Design the holder for the bottom bearing of a sander's spindle, which hangs under a 10 mm plate with a 28 mm bore. Counted from the plate's underside, the 12 x 28 x 8 bearing is centred 28 mm down; its outer ring has two O-rings and must slide, since a spring washer on a separate cap pushes it from below. Cap and dust shroud are fixed 35 mm down, each with four M3 screws. Above the plate a collar with a 28 mm bore, which holds the spindle's other bearing from 4 mm above the plate upward, must be centred by this holder, and its four M4 screws come down through the plate on a 36 mm circle. A loose spacer tube, 17 mm across, reaches up from the bearing and must stay in line until the shaft is in. The bearing carries about 200 N, turning with the spindle. 200 a year.

The two spindle bearings sit in separate parts, so this one has to line them up. Its 28 mm pilot is 13 mm long: it passes the plate and enters the collar's bore by 3 mm. The part is 6061, with seat, outside and pilot turned in one chucking, so that they run true to each other; a grooving tool cuts the pilot behind the body before parting off.

The bearing seat is 28.01 mm and 12 mm deep. That leaves 1 mm above the bearing, so it can slide under its spring. A 30° lead-in at the mouth protects the O-rings. At 200/(28 × 8) = 0.9 MPa the seat is lightly loaded.

Above the seat the bore narrows to 18 mm. With 0.5 mm all round, it keeps the 17 mm spacer upright until the shaft passes through. The outside is 44 mm, which leaves room for four M4 threads in the top and eight M3 threads in the bottom, all on one 36 mm circle.

The part in FreeCAD (millimetres):

```python
"""Lower housing. Holds the bearing next to the eccentric, which floats on a wave washer."""

import math
import FreeCAD as App
import Part
from FreeCAD import Vector

LOWER_T = 10
LEAD = 0.5  # lead-in chamfer
PILOT_PLAY = 0.04  # comes off each pilot's diameter
PITCH = {3: 0.5, 4: 0.7, 5: 0.8, 6: 1, 8: 1.25}
BEARING_D = 28
BEARING_SEAT = BEARING_D + 0.01
CREEP_LEAD_ANGLE = 30  # of the O-rings' lead-in at the seat's mouth, from the axis
HOUSING_D = 44
HOUSING_PCD = 36
LOWER_L = 35
LOWER_SEAT_L, LOWER_THROAT = 12, 18  # the throat keeps the lower spacer in line until the shaft is in
LOWER_PILOT_D, LOWER_PILOT_H = BEARING_D, LOWER_T + 3  # it passes the lower plate, and centres the collar by its bearing seat
UP, DOWN = Vector(0, 0, 1), Vector(0, 0, -1)


def polar(r, angle):
    return r * math.cos(math.radians(angle)), r * math.sin(math.radians(angle))


def bolt_circle(pcd, count, start=0):
    return [polar(pcd / 2, start + 360 * k / count) for k in range(count)]


def broken(corners):
    """The points of a half section (r, z); a third number is that corner's chamfer."""
    points = []
    for before, here, after in zip(corners[-1:] + corners, corners, corners[1:] + corners[:1]):
        for other in (before, after) if len(here) > 2 else ():
            share = here[2] / math.dist(here[:2], other[:2])
            points.append((here[0] + (other[0] - here[0]) * share, here[1] + (other[1] - here[1]) * share))
        if len(here) == 2:
            points.append(here)
    return points


def half_section(corners):
    points = [Vector(r, 0, z) for r, z in broken(corners)]
    return Part.Face(Part.makePolygon(points + points[:1]))


def drill(body, places, direction, d, depth):
    return body.cut([Part.makeCylinder(d / 2, depth, place, direction) for place in places])


def tap(body, places, direction, d, depth):
    """Blind metric threads; the core hole goes three pitches deeper."""
    body = drill(body, places, direction, d, depth)
    return drill(body, places, direction, d - PITCH[d], depth + 3 * PITCH[d])


HOUSING_SCREWS = bolt_circle(HOUSING_PCD, 4, 45)
SHROUD_SCREWS = bolt_circle(HOUSING_PCD, 4)
LOWER_PILOT_R = (LOWER_PILOT_D - PILOT_PLAY) / 2
LOWER_MOUTH_R = BEARING_SEAT / 2 + LEAD * math.tan(math.radians(CREEP_LEAD_ANGLE))
LOWER_SECTION = [
    (BEARING_SEAT / 2, LOWER_SEAT_L - LOWER_L), (LOWER_THROAT / 2, LOWER_SEAT_L - LOWER_L), (LOWER_THROAT / 2, LOWER_PILOT_H, LEAD), (LOWER_PILOT_R, LOWER_PILOT_H, LEAD), (LOWER_PILOT_R, 0),
    (HOUSING_D / 2, 0, 0.3), (HOUSING_D / 2, -LOWER_L, LEAD), (LOWER_MOUTH_R, -LOWER_L), (BEARING_SEAT / 2, LEAD - LOWER_L),
]
HOUSING_THREAD, CAP_THREAD = 11.5, 7  # depths

housing = half_section(LOWER_SECTION).revolve(Vector(0, 0, 0), UP, 360)
housing = tap(housing, [Vector(x, y, 0) for x, y in HOUSING_SCREWS], DOWN, 4, HOUSING_THREAD)
housing = tap(housing, [Vector(x, y, -LOWER_L) for x, y in HOUSING_SCREWS + SHROUD_SCREWS], UP, 3, CAP_THREAD)

result = housing
Part.show(result)
```
